On the 2 mm shaft of a small brushed motor sits the gear that drives a 25-tooth crown gear at about a third of the motor's speed. Measured from the motor's front face, the shaft ends at 9.5 mm, the crown gear's teeth lie between 8.25 and 9.3 mm, and the room for the part runs from 4.7 to 11 mm; the crown teeth have their tips 1.8 mm and their roots 2.9 mm from the shaft's axis, and a pitch of 1.69 mm at mid-face. It turns at up to 11,400 rpm, passes 1.7 N mm when the motor stalls, runs lightly greased, and 40,000 are needed a year.

Eight teeth against 25 give 3.1 to 1. At module 0.5 they get a profile shift of 0.35, a tip diameter of 5.3 mm and a root diameter of 3.1 mm. That leaves 0.25 mm between tips and roots on both sides of the mesh.

The stall load is small, 1.7 / 2 = 0.85 N at the pitch circle, so the grip on the shaft decides the shape. Under the teeth only about 0.5 mm of material is left, and a press fit there would stretch it. So the part has two halves of 2.4 mm each. A plain hub, 5.4 mm across, is bored 1.95 mm and grips the shaft. The bore under the teeth is 2.05 mm and slips over it.

It is moulded in acetal, which runs quietly with little grease. The free ends of the teeth are chamfered by 0.3 mm.

CAD program (CadQuery, mm):

```python
"""Motor pinion. Only the plain hub is a press fit: the thin ring under the teeth slips onto the shaft, and isn't stretched.
Origin amid the hub's end, 5.1 mm in front of the motor's front face; z points away from the motor."""

import math
import cadquery as cq

PIN_D = 2
PRESS = 0.05
SEAT = 0.1
MODULE = 0.5
PRESSURE_ANGLE = 20
BACKLASH = 0.1
MOTOR_PINION = (8, 0.35, 5.3, 3.1)
MOTOR_PINION_L = 4.8
MOTOR_PINION_HUB_L = 2.4
LEAD_IN = 0.3


def polar(radius, degrees):
    return radius * math.cos(math.radians(degrees)), radius * math.sin(math.radians(degrees))


def bore(diameter, length):
    """A hole that rises from its mouth at z = 0, with a lead-in."""
    radius = diameter / 2
    return (
        cq.Workplane("XZ")
        .polyline([(0, 0), (radius + LEAD_IN, 0), (radius, LEAD_IN), (radius, length), (0, length)])
        .close()
        .revolve(360, (0, 0), (0, 1))
    )


def spur(gear):
    """Involute outline with round roots and a tooth on +x."""
    teeth, shift, tip_d, root_d = gear
    pitch, alpha = MODULE * teeth / 2, math.radians(PRESSURE_ANGLE)
    base, tip, root = pitch * math.cos(alpha), tip_d / 2, root_d / 2
    middle = 0.55 * base + 0.45 * tip
    thickness = MODULE * (math.pi / 2 + 2 * shift * math.tan(alpha)) - BACKLASH / 2
    step = 360 / teeth

    def flank(radius, side, k):
        phi = math.acos(base / radius)
        half = thickness / (2 * pitch) + math.tan(alpha) - alpha - math.tan(phi) + phi
        return polar(radius, k * step + side * math.degrees(half))

    outline = cq.Workplane("XY").moveTo(*flank(base, -1, 0))
    for k in range(teeth):
        outline = (
            outline.threePointArc(flank(middle, -1, k), flank(tip, -1, k))
            .lineTo(*flank(tip, 1, k))
            .threePointArc(flank(middle, 1, k), flank(base, 1, k))
            .threePointArc(polar(root, (k + 0.5) * step), flank(base, -1, k + 1))
        )
    return outline.close()


def pinion_teeth(gear, length):
    """A pinion from z = 0 up, its teeth chamfered at the free end."""
    blank = (
        cq.Workplane("XY")
        .circle(gear[2] / 2 + SEAT)
        .extrude(length)
        .faces(">Z")
        .edges()
        .chamfer(LEAD_IN + SEAT)
    )
    return spur(gear).extrude(length).intersect(blank)


hub = cq.Workplane("XY").circle(MOTOR_PINION[2] / 2 + SEAT / 2).extrude(MOTOR_PINION_HUB_L)
slip_bore = (
    cq.Workplane("XY")
    .workplane(offset=MOTOR_PINION_HUB_L)
    .circle((PIN_D + PRESS) / 2)
    .extrude(MOTOR_PINION_L)
)

result = (
    pinion_teeth(MOTOR_PINION, MOTOR_PINION_L)
    .union(hub)
    .cut(bore(PIN_D - PRESS, MOTOR_PINION_L))
    .cut(slip_bore)
)
```
